A plastic cuff holds the wearer's calf in a walking exoskeleton. It needs a soft lining.

- The cuff's shell is 88 mm high. Inside it measures 117 mm each way, with corners of 38.5 mm radius, and it is open by 32 mm at the front.
- At the middle of its back, a metal strip 32 wide and 86 high, with a window 20 wide and 36 high in it and nut heads on it, stands 4 mm into the cuff.
- The calf presses rearward or forward with up to 900 N when the knee drive is at its peak.
- Neither metal nor the shell's cut edges may touch the leg. The cuff is pulled open at the front to put it on.
- The lining is sewn to the shell. It is washed often, with the whole cuff, which two screws free from its arm. 100 a year.

What the leg must not feel are the strip at the back and the shell's raw edges: two at the front, and the rims at top and bottom. A single band of padded fabric, 5 mm thick, covers the strip and all four edges. It is cut flat, 98 mm high, and bent in.

A pad of the shell's own 88 mm would end flush with the rims and leave them bare, so a calf that bulges over them could touch the cut plastic. At 98 mm the pad stands 5 mm past the shell at top and bottom.

At the back the pad runs 4 mm further in than the shell alone would need, so it passes over strip and nut heads. At the front it goes 14 mm beyond each edge of the shell. Its ends leave a gap of 4 mm, where the cuff can still be spread.

Inside, 107 mm are left from side to side and 103 from front to back. When the calf presses forward, the 900 N make a mean pressure of about 0.1 N/mm² over 107 × 88 mm, as nothing backs the pad past the rims. When it presses rearward, the pad bears on the strip first, as beside it the pad hangs 4 mm clear of the shell. Less its window and round corners, the strip has about 1970 mm² to bear on. That makes about 0.46 N/mm², nearly five times as much. Both last only for the moment of peak torque, but the skin over the strip must be looked at after each of a wearer's first walks.

The part in OpenSCAD (millimetres):

```openscad
// Shank cuff pad.

$fn = 180;

SHANK_CUFF_HALF = 60;
SHANK_CUFF_RADIUS = 40;
SHANK_CUFF_HEIGHT = 88;
CUFF_STRIP_T = 3;
SLEEVE_HEAD = 1;
PAD_PAST_RIM = 5;  // keeps the calf off the shell's cut edges at top and bottom

PAD_T = 5;
PAD_INSET = 6.5;
PAD_OPENING = 2;  // to each side

eps = 0.01;

// Round the limb, grown outwards by so much.
module cuff_line(inset, back = 0, grow = 0) {
    a = SHANK_CUFF_HALF - inset;
    r = SHANK_CUFF_RADIUS - inset;
    offset(r = r + grow)
        translate([r - a, r - a])
            square([2 * (a - r) - back, 2 * (a - r)]);
}

module pad() {
    a = SHANK_CUFF_HALF - PAD_INSET;
    back = CUFF_STRIP_T + SLEEVE_HEAD;
    linear_extrude(height = SHANK_CUFF_HEIGHT + 2 * PAD_PAST_RIM, center = true)
        difference() {
            cuff_line(PAD_INSET, back, PAD_T);
            cuff_line(PAD_INSET, back);
            // open at the front
            translate([-a - PAD_T - eps, -PAD_OPENING])
                square([PAD_T + 2 * eps, 2 * PAD_OPENING]);
        }
}

pad();
```
